A timer's range switch is at mains potential and sits hidden behind the front. The fitter sets it through a window to one side. This part joins the two; each timer has a pair, one per slider. Datum: the middle of the slider's travel, and the channel's floor.

- Slider: 1.4 mm square, moves 0.9 mm each way; its top is 0.15 mm below the floor level, with free space beside it down to 1.1 mm below.
- The two sliders are 2.54 mm apart, in one channel 5.28 mm wide that ends at x = 15.0.
- The face plate's underside is 1.15 mm above the floor. The plate is 1 mm thick, with a window from x = 7.5 to 12.5.
- Nothing may stand proud of the plate, and the window must never open onto the channel.
- Moved by fingernail or screwdriver tip; must insulate 250 V; V-0.
- Quantity: 200,000 a year.

Because the fitter's tool touches this bar while the switch is live, it must be all plastic: PBT-GF30 V0, moulded in one piece.

The bar is 1 mm thick under a plate 1.15 mm up, and 2.44 mm wide at a pitch of 2.54, so the pair slides side by side without binding.

At one end a fork reaches 1 mm down and takes the slider with 0.1 mm of play. It overlaps the slider by 0.85 mm.

The grip is 1.8 mm square and stands 1 mm up at x = 10. It moves between 8.2 and 11.8, inside the window, and ends 0.15 mm below the plate's face.

The far end lies at x = 13.7. Drawn fully back it is still at 12.8, past the window's edge at 12.5, so the bar always closes its half of the window. Pushed out it reaches 14.6, short of the channel's end.

CAD program (OpenSCAD, mm):

```openscad
// Range bar. Its grip shows in the window, over 6.3 from anything live; its fork works a slider of the hidden switch.

$fn = 96;

PLATE_T = 1;
WINDOW_X = 10;
BAR_T = 1;
BAR_L = 13.7;
FORK_T = 1;
FORK_H = 1;
GRID = 2.54;
SLIDER_W = 1.4;

fork = SLIDER_W / 2 + 0.05 + FORK_T;
bar_w = GRID - 0.1;
grip = 1.8;

module bar() {
    translate([-fork, -bar_w / 2, 0])
        cube([BAR_L + fork, bar_w, BAR_T]);

    // grip, rooted in the bar
    translate([WINDOW_X - grip / 2, -grip / 2, BAR_T / 2])
        cube([grip, grip, BAR_T / 2 + PLATE_T]);

    // fork, rooted in the bar
    for (x = [-fork, fork - FORK_T])
        translate([x, -bar_w / 2, -FORK_H])
            cube([FORK_T, bar_w, FORK_H + BAR_T / 2]);
}

bar();
```
